A finger of a prosthetic hand swings 42° on a fixed, hardened shaft of 4.93 mm. This part is its bearing and also keeps it off the frame. Distances run back from the frame plate's inner face.

- Finger blade: 4.9 to 8.4 mm, aluminium, hole 7.00 mm. The bearing must stay fixed in it.
- Steel spacer: 8.4 to 15.4 mm, hole 7.00 mm. It has to slide on by hand at assembly and be centred.
- Nothing may reach past 15.4 mm, where a second bearing follows.
- End play at the plate: 0.1 to 0.2 mm.
- Radial load: 330 N in a full grip, 700 N when the hand is forced open.
- Slow swinging, greased once a year.
- 400 a year.

One turned piece does three jobs: bearing, distance collar and pilot for the spacer. Brass C360 cuts freely and runs well on a hardened shaft. Pressing narrows the bore under the blade only, so until it has bedded in, about 3.2 mm of its length carries the load: 700 N gives 700 / (5 × 3.2) = 44 MPa, and a full grip 21 MPa. The brass takes that: even soft, it yields only at about 120 MPa.

The collar is 8.4 mm across and 4.75 long, which leaves 0.15 mm to the plate. Behind it the sleeve is 7.04 mm across for the blade only, a press fit of 0.04. From there on it drops to 6.96 mm, so the spacer slides on by hand. It ends 0.5 mm short of the spacer's rear face.

Pressing closes the 5.00 mm bore by about 0.03, so the shaft keeps 0.04 mm of play. A 0.3 mm chamfer at the tail leads the spacer on.

The part in CadQuery (millimetres):

```python
"""Front finger bush. z = 0 is the collar's front face, 0.15 behind the frame plate's inner face; +z points away from the plate."""

import cadquery as cq

EDGE = 0.3  # broken edges and lead-ins
FINE = 0.15  # the same on small parts
PLAY = 0.04  # running fits, off the shaft
PRESS = 0.04  # press fits of the small bushes, on the shaft
END_PLAY = 0.15  # at each end of a digit or a gear shaft
FRONT_Y = -20.2
DIGIT_T = 3.5
FINGER_Y = -15.3
FRONT_SPACER_T = 7
SHAFT_D = 5
BUSH_D, BUSH_SLEEVE = 8.4, 7
BUSH_SEAT = DIGIT_T - FINE  # the length that is pressed into a digit
FINGER_BUSH_FRONT = (FINGER_Y - FRONT_Y - END_PLAY, DIGIT_T + FRONT_SPACER_T - 0.5, BUSH_SLEEVE - PLAY)  # collar, sleeve, and the sleeve's diameter behind the digit


def bush_section(collar, sleeve, tail):
    r = (BUSH_SLEEVE + PRESS) / 2
    return [(SHAFT_D / 2, 0), (BUSH_D / 2, 0), (BUSH_D / 2, collar), (r, collar), (r, collar + BUSH_SEAT - FINE), (tail / 2, collar + BUSH_SEAT),
            (tail / 2, collar + sleeve), (SHAFT_D / 2, collar + sleeve)]


def pivot_bush(collar, sleeve, tail):
    """The collar keeps the finger blade off the frame plate. The sleeve is pressed into the blade only; the steel spacer behind it slides on"""
    return (
        cq.Workplane("XZ")
        .polyline(bush_section(collar, sleeve, tail))
        .close()
        .revolve(360, (0, 0), (0, 1))
        # both rims of the collar
        .edges(cq.selectors.RadiusNthSelector(-1))
        .chamfer(FINE)
        # both ends of the bore
        .edges(cq.selectors.RadiusNthSelector(0))
        .chamfer(FINE)
        # the sleeve's lead-in
        .faces(">Z")
        .edges(cq.selectors.RadiusNthSelector(-1))
        .chamfer(EDGE)
    )


result = pivot_bush(*FINGER_BUSH_FRONT)
```
